A drone of 25 kg stands on two parallel runners, 352 mm apart. Design the runner: two a drone, 400 a year.

Two leg fittings slide onto it, centred 122 mm either side of its middle. Each is 36 mm long with a 16.15 mm bore, and an M3 bolt, 8° off level, passes through fitting and runner. A rubber cap pushes onto each end. It has a 15.6 mm bore 19 mm deep, a 3 mm end wall and a 22 mm outside, so only the caps touch the ground.

A hard landing puts 184 N on each end. The drone should stand as firmly fore and aft as it does sideways. Wet soil and fertiliser are normal.

The fittings and caps both call for a 16 mm round, so a drawn tube, sawn and drilled in a jig, is all that's needed. Aluminium 6061-T6, anodised, stands up to wet fertiliser.

Length comes from stability. At 346 mm, plus two 3 mm cap ends, the runner is 352 mm long, the same as the distance between the runners.

The wall is 1 mm. In the worst case the whole 184 N acts at the tube's end, 51 mm from the fitting's bolt: 9.4 N m over 166 mm³ is 56 MPa, well under the yield of about 240. The two 3.4 mm bolt holes run nearly level, so they take metal from the sides, where upward bending hardly stresses the tube. Beyond each fitting 33 mm of tube is free, enough for the cap's 19 mm.

CAD program (FreeCAD, mm):

```python
"""Skid. X runs along it from its middle. Y is the way of the bolts, so on the drone it lies 8° off level."""

import FreeCAD as App
import Part
from FreeCAD import Vector

M3_CLEAR = 3.4
SKID_LONG, LEG_X = 346, 122
LEG_D = 16
THIN_WALL = 1

X_WAY, Y_WAY = Vector(1, 0, 0), Vector(0, 1, 0)

d, wall, start, end = LEG_D, THIN_WALL, -SKID_LONG / 2, SKID_LONG / 2
holes = [-LEG_X, LEG_X]

outside = Part.makeCylinder(d / 2, end - start, Vector(start, 0, 0), X_WAY)
inside = Part.makeCylinder(d / 2 - wall, end - start, Vector(start, 0, 0), X_WAY)
length = outside.cut(inside)
for x in holes:
    length = length.cut(Part.makeCylinder(M3_CLEAR / 2, 2 * d, Vector(x, -d, 0), Y_WAY))

result = length
Part.show(result)
```
